Weld spatter must be kept out of a tool changer's ball lock while the robot has no tool. The opening is the 64.5 mm mouth of a hub, and a cam moves up and down inside it. The part sits on the cam's flat top and travels with it.

Requirements:
- The cam's top has six M4 threads on a 44 mm circle, the first at 38 degrees, and two spanner holes within a 30 mm circle that should be covered.
- At the top of the stroke the cam's face is 5 mm below the hub's rim. Nothing may stand above the rim.
- At the bottom, 20 mm lower, the part passes between nine 18 mm balls. Their centres are then 35.5 mm from the axis and 3.5 mm below the cam's face. It must not touch them.
- No load but spatter and handling; wet, dusty air.
- 300 a year.

The balls decide this shape. With their centres at 35.5 mm they reach in to a radius of 26.5 mm, so the lower part of the disc is 52.8 mm across and passes inside them. Above it a thin rim widens to 58 mm to cover more of the mouth.

At the rim's edge, 29 mm from the axis, a ball reaches sqrt(9² - 6.5²) = 6.2 mm above its centre, or 2.7 mm above the cam's face. The rim's underside is at 2.9 mm and clears it. A 64 mm rim would have to start 4.8 mm up, which leaves only 0.2 mm below the hub's edge. I accept a 3.25 mm gap all round: the disc shields the lock but doesn't seal it.

It is 4.5 mm thick in all, enough to sink six countersunk M4 heads. Stainless steel 303 turns easily from bar and stands the damp; the holes are drilled in a jig.

The part in CadQuery (millimetres):

```python
"""Cam cap, drawn at the top of the stroke: the cam's face is at z = 39.5 and the hub's rim at z = 44.5."""

import cadquery as cq

ball_d = 18
ball_r = 40.8
ball_travel = 5.3
cap_d, cap_thick, cap_z, cap_screw_r, cap_first = 58, 4.5, 39.5, 22, 38
cam_nose_r = ball_r - ball_travel - ball_d / 2 - 0.1
cap_step = cap_z + 2.9  # its underside clears the balls when they are in

result = (
    cq.Workplane("XY", origin=(0, 0, cap_z))
    .circle(cam_nose_r)
    .extrude(cap_step - cap_z)
    .faces(">Z")
    .workplane()
    .circle(cap_d / 2)
    .extrude(cap_z + cap_thick - cap_step)
    .faces("<Z")
    .edges()
    .chamfer(0.3)
    .faces(">Z")
    .edges()
    .chamfer(0.8)
    .faces(">Z")
    .workplane(origin=(0, 0, cap_z + cap_thick))
    .polarArray(cap_screw_r, cap_first, 360, 6)
    .cskHole(4.5, 9, 90)
)
```
